A plastic cable duct ends on the flat roof of a sensor box, and its open end needs closing.

Put x = 0 at the end of the duct's lid at 20 °C, pointing away from the duct, with z = 0 on the roof. The lid is 22 wide and 22 high with walls of 1.5. Near its foot, inward barbs narrow the inside to 17.4. Between 10 and 50 °C the lid's end moves from -0.7 to +2.0, and the joint must neither jam nor open. A fibre comes up through a slot in the roof that ends at x = 0.5.

The roof is 6 thick here and flat to x = 65. It can be reached from inside until the box is closed. Operators wipe the box and reach over it, so no square end should catch a sleeve. Apart from that it carries no load. We make 60 a year.

The lid moves, so a butt joint would either jam or gape. I let the hood enter the lid instead. Its body starts at x = 2.5, beyond the lid's hottest position, and a tenon reaches 5 back from there. Cold, the tenon is still 1.8 inside. It is 17 wide, to pass between the barbs, and 19.5 high, 1 below the lid's ceiling at 20.5. Over a tenon only 15 high the joint would stand 5.5 open, and the gap between lid and body, 2.5 wide at 20 °C and 3.2 cold, would lead straight into the duct. The tenon's root is square, because the hot lid comes within 0.5 of the body and would ride up on a large radius.

The body continues the duct's 22 x 22 outline and then slopes down over 22 to a toe 2 high, so a sleeve slides over it. The sloping edges have a 1 mm chamfer.

It is small and solid, and at 60 a year I mill it from 6061 bar. Two M3 threads, 8 deep, in the underside take screws from inside the box, so none shows. With 6 of roof, an M3 x 12 screw has 6 of thread.

The part in CadQuery (millimetres):

```python
"""Cable hood. Sloped end of the top duct, with a tenon that enters the lid.

Here x = 0 is the body's face toward the duct, 2.5 beyond the lid's end at 20 °C; z = 0 is the roof.
"""

import cadquery as cq

SIDES = (-1, 1)
PITCH = {2.5: 0.45, 3: 0.5, 4: 0.7, 5: 0.8, 6: 1, 8: 1.25}
TAP_DRILL = {2.5: 2.05, 3: 2.5, 4: 3.3, 5: 4.2, 6: 5, 8: 6.8}
DUCT = 22
HOOD_TENON, HOOD_EDGE = (5, 17, 19.5), 1  # the tenon ends 1 below the lid's ceiling
HOOD_L = 23
HOOD_TOE = 2
HOOD_SCREWS = [(5.5, side * 5) for side in SIDES]


def tapped(points, d, depth):
    """A blind thread, drilled two and a half pitches deeper."""
    drilled = round(depth + 2.5 * PITCH[d], 1)
    thread = cq.Workplane("XY").pushPoints(points).circle(d / 2).extrude(depth)
    drill = cq.Workplane("XY").pushPoints(points).circle(TAP_DRILL[d] / 2).extrude(drilled)
    return thread.union(drill)


tenon = (
    cq.Workplane("XY")
    .box(*HOOD_TENON, centered=(False, True, False))
    .translate((-HOOD_TENON[0], 0, 0))
)

hood = (
    cq.Workplane("XZ")
    .polyline([(0, 0), (HOOD_L, 0), (HOOD_L, HOOD_TOE), (HOOD_EDGE, DUCT), (0, DUCT)])
    .close()
    .extrude(DUCT / 2, both=True)
    .edges()
    .filter(lambda edge: edge.Length() > HOOD_L + 1)
    .chamfer(HOOD_EDGE)
    .union(tenon)
    .cut(tapped(HOOD_SCREWS, 3, 8))
)

result = hood
```
